Inside a hollow locating pin lies the part that grips the panel. Datum: its pivot, a 4 mm dowel on the pin's axis; z is up.
- The pin is 12.66 mm in diameter, with a 4.3 mm slot; the rod's fork behind is 4.2 mm wide.
- Clamped, it presses on the panel 90 mm ahead, round a 13 mm hole, with 553 N at about z = 7.7.
- Pivot and hook travel 12 mm forward to release. At the end the hook lies inside the pin, save where it may dip into the opening below. It must be fully out over the first 7 mm.
- A fixed 4 mm dowel at z = -0.5 is there to move it, 45 mm ahead when clamped and 33 mm when released. Allow 1.5 mm overrun each way.
- Below the pin is a 7 mm wide opening, 28.5 to 66 mm ahead when clamped and 16.5 to 54 mm when released; spatter should leave there.
- Grease, heat and spatter; two million cycles. 1,200 a year.

The slot leaves room for a plate 4 mm thick, so I mill the outline from 42CrMo4 flat bar, harden it to 48 HRC and grind the sides.

The head reaches z = 9.2, which is 2.9 mm beyond the pin. A swing of 2.4° at 90 mm draws it in by 3.8 mm. A cam slot round the fixed dowel does this in both directions without a spring: 7 mm straight, then a 4.5 mm ramp, then a run along the stroke that keeps it folded.

At the throat the section is 6.3 × 4 mm. The load lies 6.3 mm off its middle, so bending gives 130 MPa and tension 22 MPa. A 1.7 mm radius eases the corner.

The back tapers towards the head, so that it stays inside the pin when folded. Round the cam slot a belly keeps at least 2.8 mm of steel, and its front slope turns spatter towards the opening below. When folded, the belly stands up to 1.4 mm out of the pin, from 22 to 52 mm ahead, and so dips into that opening.

CAD program (OpenSCAD, mm):

```openscad
// Hook.

$fn = 96;

END_L = 49.5;
BARREL_L = 44.5;
COVER_L = 33;
BLOCK_L = 47;
NECK_L = 46;
FLANGE_L = 7;
SEAT_L = 13;
NOSE_L = BLOCK_L + NECK_L;
BARREL_X = -END_L;
COVER_X = BARREL_X - BARREL_L;
NOSE_X = COVER_X - COVER_L;
SEAT_X = NOSE_X - NOSE_L;
PANEL_X = SEAT_X - FLANGE_L - SEAT_L;
RUN = 0.04;  // play of pilots and ground shafts, on the diameter
STROKE = 12;
BUMPER_L = 3;
BUMPER_POCKET_DEPTH = 2;
BUMPER_PROUD = BUMPER_L - BUMPER_POCKET_DEPTH;
DOWEL_D = 4;
CAM_X = -68;
CAM_Z = -0.5;
PIVOT_X = -150;
HOOK_L = PIVOT_X - PANEL_X;
OVERRUN = BUMPER_PROUD + 0.5;  // of the cam slot: the piston's bumper, even crushed, still ends the stroke first
HOOK_T = 4;
HOOK_HALF = 5.8;
TAIL_R = 5.5;
SWING = 2.4;
HOOK_REACH = 9.2;
HOOK_HEAD = 4.5;
THROAT_Z = 4.6;
THROAT_R = 1.7;
CROWN_R = 3;
BELLY_X = [-53, -48, -30, -18];  // the belly leaves 3.2 mm under the cam slot, and its front slope turns spatter into the opening below
BELLY_R = 4;
CAM_ARM = PIVOT_X - NOSE_X - CAM_X;
CAM_W = 4.2;
CAM_STRAIGHT = 7;
CAM_RAMP = 4.5;

// Where a point that stands at (x, z) beside the folded hook lies on the hook.
function folded(x, z) =
    [x * cos(SWING) + z * sin(SWING), z * cos(SWING) - x * sin(SWING)];

// The cam pin's way through the hook, from clamped to released, with the overrun at both ends.
track = [
    [-CAM_ARM - OVERRUN, CAM_Z],
    [CAM_STRAIGHT - CAM_ARM, CAM_Z],
    folded(CAM_STRAIGHT + CAM_RAMP - CAM_ARM, CAM_Z),
    folded(STROKE + OVERRUN - CAM_ARM, CAM_Z)
];

// Corners [x, z, radius] of the hook.
face = -HOOK_L;
crown = -HOOK_L - HOOK_HEAD;

function back(x, radius) = [x, folded(x, -TAIL_R)[1], radius];

hook_outline = [
    [TAIL_R, HOOK_HALF, TAIL_R - 0.5],
    [-CAM_ARM - 13, HOOK_HALF, 20],
    [face, THROAT_Z, THROAT_R],
    [face, HOOK_REACH, 0.4],
    [crown, HOOK_REACH, CROWN_R],
    back(crown, 2),
    back(BELLY_X[0], BELLY_R),
    [BELLY_X[1], -HOOK_HALF, BELLY_R],
    [BELLY_X[2], -HOOK_HALF, BELLY_R],
    back(BELLY_X[3], 20),
    back(TAIL_R, TAIL_R - 0.5)
];

function xy(c) = [c[0], c[1]];
function unit(v) = v / norm(v);

// Points of the arc of radius r that rounds corner p between its neighbours a and b.
function arc(a, p, b, r) =
    let (
        u = unit(a - p),
        v = unit(b - p),
        half = acos(u * v) / 2,
        centre = p + unit(u + v) * r / sin(half),
        from = p + u * r / tan(half) - centre,
        start = atan2(from[1], from[0]),
        turn = sign(u[1] * v[0] - u[0] * v[1]) * (180 - 2 * half),
        steps = max(2, ceil($fn * abs(turn) / 360))
    )
    [for (i = [0 : steps])
        centre + r * [cos(start + turn * i / steps), sin(start + turn * i / steps)]];

// An outline through corners [x, y, radius].
module rounded(corners) {
    n = len(corners);
    polygon([
        for (i = [0 : n - 1])
            each arc(xy(corners[(i + n - 1) % n]), xy(corners[i]),
                     xy(corners[(i + 1) % n]), corners[i][2])
    ]);
}

module slot(a, b, width) {
    hull()
        for (p = [a, b])
            translate(p) circle(d = width);
}

module hook() {
    rotate([90, 0, 0])
        linear_extrude(height = HOOK_T, center = true)
            difference() {
                rounded(hook_outline);
                circle(d = DOWEL_D + RUN);
                for (i = [0 : len(track) - 2])
                    slot(track[i], track[i + 1], CAM_W);
            }
}

hook();
```
